In the middle of a vibrating feeder bowl, loose steel caps, 16 mm across, would lie still instead of moving out to the wall, where a ramp picks them up. Something must shed them outward. The bowl's floor is flat and its wall has an inside radius of 141 mm; the ramp takes the outer 16 mm. In the centre stands a boss, 40 mm across and 18.5 mm high, on which an M12 bolt with an 18 mm head clamps the bowl down. Up to 3 kg of caps are poured in from above. The bowl is blue coated inside, and 40 are built a year.

A shallow cone over the boss fills the dead middle. Its rim has an inside radius of 120 mm, which leaves nearly 5 mm to the ramp and a lane of about 20 mm to the wall, wide enough for a 16 mm cap to lie flat.

The cone falls 18.5 mm from a flat top of 22 mm radius. That is a slope of 10.7°, enough for caps to drift outward once the bowl shakes. The flat rests on the boss and has a 13 mm hole, so the bolt squeezes solid metal and doesn't crush the cone.

I have it spun from 1.5 mm stainless 304: one round blank, a simple former and no seam for caps to catch on. It is welded to the floor at its rim and coated with the bowl.

The part in CadQuery (millimetres):

```python
"""Bowl cone."""

import math
import cadquery as cq

CLEAR = {3: 3.4, 4: 4.5, 5: 5.5, 6: 6.6, 8: 9, 10: 11, 12: 13}  # ISO 273
SHEET = 1.5
CONE_R, CONE_H, BOWL_BOSS_D = 120, 18.5, 40

CONE_INSIDE = [(0, 0), (BOWL_BOSS_D / 2 + 2, 0), (CONE_R, CONE_H)]


def make_bowl_cone():
    """Sheds the caps toward the wall. Drawn mouth up, as it is spun."""
    (_, _), (knee, _), (rim, rise) = CONE_INSIDE
    slope = math.atan2(rise, rim - knee)
    cone = (
        cq.Workplane("XZ")
        .polyline([
            *CONE_INSIDE,
            (rim + SHEET * math.sin(slope), rise - SHEET * math.cos(slope)),
            (knee + SHEET * math.tan(slope / 2), -SHEET),
            (0, -SHEET),
        ])
        .close()
        .revolve(360, (0, 0, 0), (0, 1, 0))
    )
    return cone.cut(cq.Workplane("XY").circle(CLEAR[12] / 2).extrude(-SHEET))


result = make_bowl_cone()
```
